When the power fails, a spacewalker turns a joint of the robot arm by hand and has to see how far it has gone. A ring of angle marks round the joint's end plate shows it.

Requirements:
- It lies on a cylindrical seat of 302.28 mm diameter, in a groove 20.5 mm wide.
- On one side of the groove the drum is 304 mm across, on the other the plate's rim is 306 mm. Nothing may stand above the drum.
- Marks every 5°, with those at every 30° easy to tell apart.
- Gloves slide over it, so no edge may catch.
- Sun, shade and vacuum; it carries no load.
- 14 a year.

I engrave and cut the band flat by laser and then roll it, which is far easier than marking a finished ring. Quarter-hard 5052 sheet of 0.76 mm takes the bend. With a 0.05 mm glue gap under it, the outside comes to 303.9 mm, just below the drum. The band is 20 mm wide, so the groove hides both its edges.

The marks are shallow vees, 0.25 mm deep and 1.2 mm wide, and leave 0.5 mm of metal under them. A brush wheel breaks their edges for the glove. Every sixth mark is 16 mm long and the others are 10 mm.

A rolled strip needs a seam. I leave it open by 0.4°, about 1 mm, and put it at zero, where it takes the place of a mark. That leaves 71 marks to engrave, and glue fills the gap.

The model, in FreeCAD:

```python
"""Scale band."""

import FreeCAD as App
import Part
from FreeCAD import Vector

BOND_GAP = 0.1
DRUM_D = 304
SCALE_T = 0.76
SCALE_W = 20
SCALE_STEP = 5
SCALE_SEAT = DRUM_D - 2 * SCALE_T - 2 * BOND_GAP  # the band lies flush with the drum and under the plate's rim, so that no glove meets its edges


def section(*points):
    """The half section of a turned piece through (r, z)."""
    outline = [Vector(r, 0, z) for r, z in points]
    return Part.Face(Part.makePolygon(outline + outline[:1]))


SCALE_R, SCALE_SEAM = (SCALE_SEAT + BOND_GAP) / 2, 0.4  # degrees left open, and filled by the glue
TICK_W, TICK_DEPTH = 1.2, 0.25  # brushed after engraving to a shallow vee, with no edge that catches a glove
SCALE_TICKS = [(angle, SCALE_W * (0.8 if angle % 30 == 0 else 0.5)) for angle in range(SCALE_STEP, 360, SCALE_STEP)]


def make_scale_band():
    """Angle marks for the spacewalker who turns the joint by hand."""
    radius = SCALE_R
    origin, axis = Vector(0, 0, 0), Vector(0, 0, 1)
    profile = section((radius, 0), (radius + SCALE_T, 0), (radius + SCALE_T, SCALE_W), (radius, SCALE_W))
    band = profile.rotated(origin, axis, SCALE_SEAM / 2).revolve(origin, axis, 360 - SCALE_SEAM)

    tip = Vector(radius + SCALE_T - TICK_DEPTH, 0, 2)
    right = Vector(radius + SCALE_T + TICK_DEPTH, -TICK_W, 2)
    left = Vector(radius + SCALE_T + TICK_DEPTH, TICK_W, 2)
    vee = Part.Face(Part.makePolygon([tip, right, left, tip]))
    ticks = [vee.extrude(Vector(0, 0, length)).rotated(origin, axis, angle) for angle, length in SCALE_TICKS]
    return band.cut(ticks)


result = make_scale_band()
Part.show(result)
```
